- Two of these carry current from a slide-in battery pack to the control board of a small flying toy: 2.6 A in hover, 5.4 A at full thrust.
- Datum: the centre of the solder hole, on the board's underside. The board is 0.8 mm thick and the hole 1.1 mm wide.
- Pack socket: takes blades 0.5 mm thick and 0.8 mm high, 2.0 mm apart. The blade's axis lies 11.5 mm below the datum. The socket's face is 2.0 mm from the hole toward the bay's end wall, and its cavity ends 0.6 mm past the hole on the other side.
- The pack's top is 3.85 mm below the board, so the path must go round the pack's end. The end wall stands 2.8 to 4.1 mm from the hole and has a slot there.
- An insulating holder in that slot takes the push and pull of the pack.
- Yearly need: 200,000.

The current has to leave the socket, climb the end wall and come back over the pack to the board. That is a C, and it lies in one plane, so I blank it whole from 0.5 mm brass strip. The strip's thickness is already the blade's thickness, and nothing needs bending. Tumbling takes the burrs off, and tin helps the solder and the contact.

The blade is 0.8 mm high with a bevelled tip and enters the socket by 2.4 mm. The leg stands in the wall's slot, where there is room, so I make it 1.4 mm wide. The arm above the pack is 1.2 mm high, and the solder pin 0.8 mm wide, ending 0.8 mm above the board.

Length over section adds up to about 34 per mm. At 6.2 x 10⁻⁵ ohm mm that is 2.1 milliohms, and 5.4² x 0.0021 = 0.06 W at full thrust. Corners have a 0.15 mm radius.

The model, in OpenSCAD:

```openscad
// Power contact.

$fn = 96;

DRAFT = 1.0;
WALL = 1.05;
BODY_Z = -20.5;
BELT_Z = -8.8;
BAY_FRONT = 17.9;
TUNNEL_END = 16.8;
PACK_Z = -19.35;
POWER_H = 3.2;
POWER_Z = PACK_Z + WALL + POWER_H / 2;
CONTACT_T = 0.5;
CONTACT_W = 0.8;
CONTACT_TIP_Y = 13.6;
CONTACT_PIN_Y = 14.0;
CONTACT_ARM_Z = [-8.0, -6.8];
CONTACT_CORNER = 0.15;
HOLDER_PLAY = 0.05;
END_WALL_Y = [TUNNEL_END, BAY_FRONT + (BELT_Z - BODY_Z) * tan(DRAFT)];
GROOVE_Y = [END_WALL_Y[0] - HOLDER_PLAY, END_WALL_Y[1] + HOLDER_PLAY];
BOARD_T = 0.8;
BOARD_Z = -5.2;
BOARD_TOP = BOARD_Z + BOARD_T;

function both(width, middle = 0) = [middle - width / 2, middle + width / 2];

// Blade, leg, arm and solder pin, as (y, z) in the toy: y runs toward the end wall, z up.
// The brief's datum, the solder hole's centre on the board's underside, lies at (14.0, -5.2).
module contact_outline() {
    blade = both(CONTACT_W, POWER_Z);
    low = blade[0];
    high = blade[1];
    front = GROOVE_Y[0];
    back = GROOVE_Y[1];
    under = CONTACT_ARM_Z[0];
    over = CONTACT_ARM_Z[1];
    pin = both(CONTACT_W, CONTACT_PIN_Y);
    tip = BOARD_TOP + 0.8;

    polygon([
        [CONTACT_TIP_Y, low + 0.2],
        [CONTACT_TIP_Y + 0.5, low],
        [back, low],
        [back, over],
        [pin[1], over],
        [pin[1], tip],
        [pin[0], tip],
        [pin[0], under],
        [front, under],
        [front, high],
        [CONTACT_TIP_Y + 0.5, high],
        [CONTACT_TIP_Y, high - 0.2]
    ]);
}

// Rounds inner and outer corners alike to radius r.
module round_corners(r) {
    offset(r = r) offset(r = -2 * r) offset(delta = r) children();
}

linear_extrude(height = CONTACT_T)
    round_corners(CONTACT_CORNER)
        contact_outline();
```
